Please design the shaft for an outrunner motor that drives a drone's propeller directly. Heights are from the motor's mounting face.

Two sealed 6001 bearings (12 mm bore, 8 mm wide) sit at 4.5 to 12.5 mm and 26 to 34 mm. Below the lower one a flat cover closes the motor at height 0. The rotating bell has a 12 H7 bore from 34 to 43 mm, then a recess 16.5 mm wide up to its top face at 46 mm. The propeller hub is screwed to that face, so drive torque doesn't pass through the shaft. The hub has a 10 mm bore and must be centred by this part.

The propeller pulls the bell upward with up to 215 N, and the shaft must pass that to the lower bearing's inner ring. When the motor hangs upside down, the bell's own nose takes the push. Rain can reach the motor. 800 a year.

The shaft centres three things on one line and holds the bell down; it carries no drive torque. Strength is therefore easy, and I choose 303 stainless, which resists rain and turns cleanly.

The journal is 12 h6 for both bearings. Above 34 mm it grows by 0.03 mm, so it presses into the bell, while the bearings need only a light push. A 16 mm head lies in the bell's recess, and the bell pulls up against its underside. The head's top stays 0.2 mm below the bell's face, so the hub seats on the bell and not on the shaft.

At the lower end an 11.5 mm groove, from 3.0 to 4.1 mm, takes a standard circlip. That leaves 0.5 mm for a shim under the bearing to take up end play. Pull at the groove is only 215 / 104 mm² = 2 MPa. The shaft ends 1 mm above the cover.

A 9.96 mm spigot, standing 4 mm above the bell, centres the propeller hub.

CAD program (CadQuery, mm):

```python
"""Motor shaft."""

import cadquery as cq

PIN_PLAY = 0.04
MOTOR_H = 46
TOWER_TOP = 34
BEARING_BORE = 12
BEARING_Z = 4.5
SHAFT_HEAD_D, SHAFT_HEAD_H, SHAFT_END, SHAFT_PRESS, SPIGOT_D, SPIGOT_H = 16, 3, 1, 0.03, 10, 4
SHIM_T = 0.5
CIRCLIP_GROOVE = 11.5
CIRCLIP_SLOT = 1.1
CIRCLIP_T = 1


CIRCLIP_Z = BEARING_Z - SHIM_T - CIRCLIP_T


def motor_shaft_profile():
    r, press, head, spigot = BEARING_BORE / 2, (BEARING_BORE + SHAFT_PRESS) / 2, SHAFT_HEAD_D / 2, (SPIGOT_D - PIN_PLAY) / 2
    under, face, top, groove = MOTOR_H - SHAFT_HEAD_H, MOTOR_H - 0.2, MOTOR_H + SPIGOT_H, CIRCLIP_GROOVE / 2
    return [(0, SHAFT_END), (r - 0.5, SHAFT_END), (r, SHAFT_END + 0.5), (r, CIRCLIP_Z), (groove, CIRCLIP_Z),
            (groove, CIRCLIP_Z + CIRCLIP_SLOT), (r, CIRCLIP_Z + CIRCLIP_SLOT), (r, TOWER_TOP), (press, TOWER_TOP + 0.5),
            (press, under), (head, under), (head, face), (spigot, face), (spigot, top - 0.5), (spigot - 0.5, top), (0, top)]


points = motor_shaft_profile()

result = cq.Workplane("XZ").polyline(points).close().revolve(360, (0, 0, 0), (0, 1, 0))
```
